A hand lifts this lever to unlock a gas column under a keyboard. It turns on a 3 mm cross pin in the column's cast head, and all sizes count from that pin. The column's axis is 19 mm inboard; its valve button, 9 mm across, ends 9 mm below the pin and must go down 3 mm against a force taken as 180 N. The column may settle by 1.5 mm in service, and that must not open the valve. The head has a 12 mm entry bore at pin height and, 24 to 38 mm inboard, a 17 mm opening centred 4.5 mm lower. From 62 mm below the pin downward, the column with its clamp fills a 53 mm circle. The hand should need no more than 60 N. Yearly need: 400.

The lever must enter a 12 mm bore, so I bend it from 8 mm rod. Cold-drawn 304 stainless is polished and has no plating to wear off under hands.

The straight nose reaches 38 mm inboard, into the 17 mm opening, whose top and bottom act as stops. It ends level with the opening's far edge, so its tip meets the bottom, and that allows 13.9° of swing. A threaded 4 mm cross hole, 19 mm from the pin hole, takes a set screw that presses the button and sets the gap. With a 1.5 mm gap, the inner edge of the screw's 2.5 mm flat tip gets down to 20.25 × sin 13.9° + 7.5 × cos 13.9° = 12.1 mm below the pin, so the button goes down 3.1 mm. A 42 mm nose would run past the opening and stop on its edge at 13.2°, and the button would go down 2.9 mm, 0.1 mm too little. The screw's hole stays on the column's axis, because the screw is fitted through a 5 mm key hole in the head above it.

Outboard, the rod turns down 154 mm and back inward to form a grip with a 130 mm straight. The loop leans 26°, so its lower leg passes 67.5 mm to the side of the column's axis and clears the clamp by 37 mm; the straight clears it by about 16 mm. The hand pulls outward on the straight, whose middle is 77 × cos 26° = 69 mm below the pin: 180 × 19/69 = 50 N, within the 60 N. With a 52 mm straight the middle would be only 38 × cos 26° = 34 mm below the pin, and the hand would need about 100 N, 40 N too much. Both bends have a 12 mm radius, for one tool. The pin hole is 3.2 mm, so the lever turns freely.

CAD program (CadQuery, mm):

```python
"""High lever. Its pin is the origin; lifting the loop outward presses the tappet in its nose on the column's button."""

import cadquery as cq

HIGH = -1
LEVER_D, LEVER_R, LEVER_NOSE, LEVER_NECK, LEVER_GRIP, LEVER_RETURN, LEVER_TILT = 8, 12, 38, 5, 130, 20, 26  # cold-drawn rod
LEVER_X = 19
LEVER_PIN = 3
TAPPET_D = 4

end = HIGH

x, drop = LEVER_NECK + LEVER_R, LEVER_GRIP + 2 * LEVER_R
path = (
    cq.Workplane("XZ")
    .moveTo(-LEVER_NOSE, 0)
    .lineTo(LEVER_NECK, 0)
    .tangentArcPoint((x, -LEVER_R), relative=False)
    .lineTo(x, LEVER_R - drop)
    .tangentArcPoint((LEVER_NECK, -drop), relative=False)
    .lineTo(LEVER_NECK - LEVER_RETURN, -drop)
)
lever = (
    cq.Workplane("YZ", origin=(-LEVER_NOSE, 0, 0))
    .circle(LEVER_D / 2)
    .sweep(path)
    .rotate((0, 0, 0), (1, 0, 0), end * LEVER_TILT)
)

pin_hole = cq.Workplane("XZ").circle((LEVER_PIN + 0.2) / 2).extrude(LEVER_D, both=True)
tappet_hole = cq.Workplane("XY").center(-LEVER_X, 0).circle(TAPPET_D / 2).extrude(LEVER_D, both=True)

result = lever.cut(pin_hole).cut(tappet_hole)
```
